Eight TO-247 transistors, 8 W each, need cooling inside a power module's air duct. Please keep the sink under 100 °C with 45 °C air at the module's inlet. 50,000 a year.

From the centre of the sink's foot on the lower circuit board (length along the air, height off the board):
- A second board lies parallel, 65 mm up. The sink should also hold the two boards together there: one M3 screw from above at +36 mm along.
- Two M3 screws come up through the lower board at ±36 mm; about 5.5 mm of thread enters.
- The transistors are soldered into the lower board. They are 16 mm wide, their tops are 25 mm up and their fixing holes 18.8 mm up. Insulating pads 0.5 mm thick go between.
- Neighbouring parts leave 100 mm of length and 23 mm either side of the centre.

A fan drives 10 l/s through the duct, part of it past this sink.

Total heat is 8 × 8 = 64 W. A 6063-T6 extrusion, sawn to 80 mm, gives fins along the air and only needs drilling and tapping.

The centre is a spine 6 mm thick and 65 mm high, which reaches from board to board. Its lower 27 mm is bare on both faces. Four transistors stand on each side at 18 mm pitch, back to back, so one 3.5 mm through hole and one screw clamp each pair.

Above them 11 fins a side reach 21 mm from the centre, within the 23 mm allowed. They are 1 mm thick at 3.7 mm pitch; the 2.7 mm gaps are what the extrusion die can bear at this depth. Their area is 22 × 2 × 18 × 80 mm = 0.063 m². At about 35 W/m²K, the fins need 29 K above the passing air to shed 64 W. The heat must also climb the spine, whose section is 6 × 80 mm. At 200 W/mK that costs 0.67 K per mm, over 25 mm in effect: half of the 21 mm that the transistors cover, 2 mm up to the fins and a third of the fins' 38 mm. That adds 17 K, so the foot is 46 K above the passing air, or 91 °C in air at 45 °C. The 9 K left must cover the air's own warming, which takes at least a third of the 10 l/s between these fins. That is an estimate to be tested.

The spine's thickness also takes the M3 threads, 7 mm deep: two in the foot and one at the top.

CAD program (FreeCAD, mm):

```python
"""Mains heat sink."""

import FreeCAD as App
import Part
from FreeCAD import Vector

SIDES = (-1, 1)
M3 = 3
M3_CLEAR = 3.5
PILLAR_L = 65
SPINE, FIN_T, FIN_PITCH, FOOT_IN, FOOT_DEPTH = 6, 1, 3.7, 4, 7
FET_PITCH = 18
FET_HOLE_Z = 18.8
FET_XS = [(k - 1.5) * FET_PITCH for k in range(4)]
MAINS_SINK_L, MAINS_REACH, MAINS_FINS = 80, 21, [PILLAR_L - FIN_T / 2 - k * FIN_PITCH for k in range(11)]
FOOT_XS = [side * (MAINS_SINK_L / 2 - FOOT_IN) for side in SIDES]
BRACE_X = MAINS_SINK_L / 2 - FOOT_IN


def comb(fins, reach, side):
    """One side of a sink's section, up the right or down the left."""
    half = [(SPINE / 2, 0)]
    for z in sorted(fins):
        half += [(SPINE / 2, z - FIN_T / 2), (reach, z - FIN_T / 2), (reach, z + FIN_T / 2), (SPINE / 2, z + FIN_T / 2)]
    return [(side * y, z) for y, z in half[:-1]][::side]


def long_edges(shape, outer):
    """The edges along X: those at the fin tips and the foot, or all the others."""
    edges = []
    for edge in shape.Edges:
        along_x = abs(edge.tangentAt(edge.FirstParameter).x) > 0.999
        mid = edge.CenterOfMass
        at_outside = abs(mid.y) > MAINS_REACH - 0.001 or mid.z < 0.001
        if along_x and at_outside == outer:
            edges.append(edge)
    return edges


MAINS_SECTION = comb(MAINS_FINS, MAINS_REACH, 1) + comb(MAINS_FINS, MAINS_REACH, -1)

# Finned section, rounded at the fin roots, then at the fin tips and the foot
points = [Vector(-MAINS_SINK_L / 2, y, z) for y, z in MAINS_SECTION]
section = Part.Face(Part.makePolygon(points + points[:1]))
sink = section.extrude(Vector(MAINS_SINK_L, 0, 0))
sink = sink.makeFillet(1, long_edges(sink, outer=False))
sink = sink.makeFillet(0.4, long_edges(sink, outer=True))

fet_holes = [
    Part.makeCylinder(M3_CLEAR / 2, 2 * SPINE, Vector(x, -SPINE, FET_HOLE_Z), Vector(0, 1, 0)) for x in FET_XS
]
foot_taps = [Part.makeCylinder(M3 / 2, FOOT_DEPTH, Vector(x, 0, 0)) for x in FOOT_XS]
brace_tap = Part.makeCylinder(M3 / 2, FOOT_DEPTH, Vector(BRACE_X, 0, PILLAR_L - FOOT_DEPTH))

result = sink.cut(fet_holes + foot_taps + [brace_tap])
Part.show(result)
```
